At each end of its track a 43 kg printer base, moving at 0.3 m/s, is stopped by a block that hangs from its deck and runs into a rubber buffer. Taking depths down from the deck's underside, the buffer is 25 mm across and reaches from 44.5 to 59.5 mm; it stands on a clamp whose flat top lies at 59.5 mm, and the block has to pass over that clamp although the deck may sag 1 mm. The buffer yields 4.5 mm, so the blow is about 0.9 kN, and the drive, still pushing with 600 N, can add 1.2 kN. The deck offers two M6 threads, 16 mm apart across the travel, in a plate 10 mm thick. A switch bracket 2 mm thick is fixed to one side face by two M4 screws, 18 mm apart and 36 mm down. Each machine has two, so 600 are made a year.

The block has to reach far enough down to catch the buffer and still clear the clamp. At 56 mm long it overlaps the buffer by 11.5 mm and passes 3.5 mm over the clamp, or 2.5 mm with the deck's sag.

Nothing may hang below it, so the two M6 x 55 screws sit in counterbores 11 mm wide and 9.5 mm deep and go up through the block, 8.5 mm into the deck.

The blow of 2.1 kN acts about 50 mm below the deck, 105 N m. On a 30 mm square section the screws lie 15 mm from the edge that it tips on, so each holds 3.5 kN, which an M6 takes easily.

Square 6061 bar already has the four faces, so it is sawn to length, then drilled, counterbored and tapped. The bracket's M4 holes are blind and run beside the long screws.

CAD program (CadQuery, mm):

```python
"""Stop block."""

import math
import cadquery as cq

BOTH = (-1, 1)

PITCH = {3: 0.5, 4: 0.7, 5: 0.8, 6: 1, 8: 1.25}
TAP_DRILL = {3: 2.5, 4: 3.3, 5: 4.2, 6: 5, 8: 6.8}
CLEARANCE = {3: 3.4, 4: 4.5, 5: 5.5, 6: 6.6, 8: 9}
POST = 30
POST_DROP = 56
COUNTERBORE = (11, 9.5)
POST_SCREW_D = 6
POST_SCREWS = [(s * 8, 0) for s in BOTH]
LIMIT_T = 2
LIMIT_SCREW_D = 4
LIMIT_SCREW_LENGTH = 10
LIMIT_SCREWS = [(s * 9, -36) for s in BOTH]

# Tapped two pitches past the screw's tip, and drilled three more.
tap_depth = math.ceil(LIMIT_SCREW_LENGTH + 2 * PITCH[LIMIT_SCREW_D])
drill_depth = math.ceil(tap_depth + 3 * PITCH[LIMIT_SCREW_D])

result = (
    cq.Workplane("XY", origin=(0, 0, -POST_DROP))
    .box(POST, POST, POST_DROP, centered=(True, True, False))
    .faces("<Z")
    .workplane(origin=(0, 0, 0))
    .pushPoints(POST_SCREWS)
    .cboreHole(CLEARANCE[POST_SCREW_D], *COUNTERBORE)
    .copyWorkplane(cq.Workplane("YZ", origin=(POST / 2 + LIMIT_T, 0, 0)))
    .pushPoints(LIMIT_SCREWS)
    .hole(LIMIT_SCREW_D, tap_depth)
    .pushPoints(LIMIT_SCREWS)
    .hole(TAP_DRILL[LIMIT_SCREW_D], drill_depth)
)
```
